Two gears in a servo turn on one fixed pin, and this is the pin. Heights are in millimetres from the top of the aluminium deck that it stands in.

The deck has a reamed 6.00 hole, 9.5 deep, and a last half millimetre at 5.8 down to the floor at -10. Above, a bronze bush with a 5.985 bore holds the pin's upper end from 26.3 to 33. The gears have 6.00 bores and sit between 0.3 and 6.8 and between 7.2 and 26.1; they run at up to 1,500 and 105 rpm, in grease. A thin shim lies on the deck round the pin.

At stall the upper gear pushes sideways with 1.42 kN at height 13 and 0.58 kN at 22.5, both the same way. The cover with the bush must lift off by hand. We build 800 servos a year.

Bending decides this pin. Supported at the deck and at the bush, 30 mm apart, it sees about 12.3 N·m, or 590 MPa at 5.97 mm diameter. That calls for hardened steel, and the gears need a hard, smooth track as well, so it is 100Cr6, turned, hardened and ground.

The foot is 6.02 mm, a press fit of 0.02 mm in the deck. It ends 0.3 mm below the deck's top, so the thicker part never reaches the shim or the first gear. From there up the pin is 5.97 mm, which gives the gears 0.03 mm of play and lets the bush slide off.

A 15° taper, 1 mm long, leads the foot in, and its lower half stands inside the narrower end of the hole. The pin is 43 mm long and ends level with the bush, with a 0.5 mm chamfer that guides the cover on.

The model, in FreeCAD:

```python
"""Middle pin. A pressed foot with a tapered lead, and a running length. Heights here are from the pin's lower end, 10 mm below the deck's top."""

import math
import FreeCAD as App
import Part
from FreeCAD import Vector

EDGE_BREAK = 0.5
LEAD_IN = 0.3
PRESS = 0.02
RUNNING_PLAY = 0.03
MIDDLE_PIN_D, MIDDLE_PIN_L, MIDDLE_PIN_FOOT = 6, 43, 10
PIN_LEAD_L = 1
PIN_LEAD_ANGLE = 15


def turned(points):
    """The half section of a round piece from (diameter, height) pairs."""
    corners = [Vector(d / 2, 0, z) for d, z in points]
    return Part.Face(Part.makePolygon(corners + corners[:1]))


press, run, taper = MIDDLE_PIN_D + PRESS, MIDDLE_PIN_D - RUNNING_PLAY, 2 * PIN_LEAD_L * math.tan(math.radians(PIN_LEAD_ANGLE))
foot, length = MIDDLE_PIN_FOOT - LEAD_IN, MIDDLE_PIN_L
pin = turned([(0, 0), (press - taper, 0), (press, PIN_LEAD_L), (press, foot), (run, foot), (run, length - EDGE_BREAK), (run - 2 * EDGE_BREAK, length), (0, length)]).revolve(Vector(0, 0, 0), Vector(0, 0, 1), 360)

result = pin
Part.show(result)
```
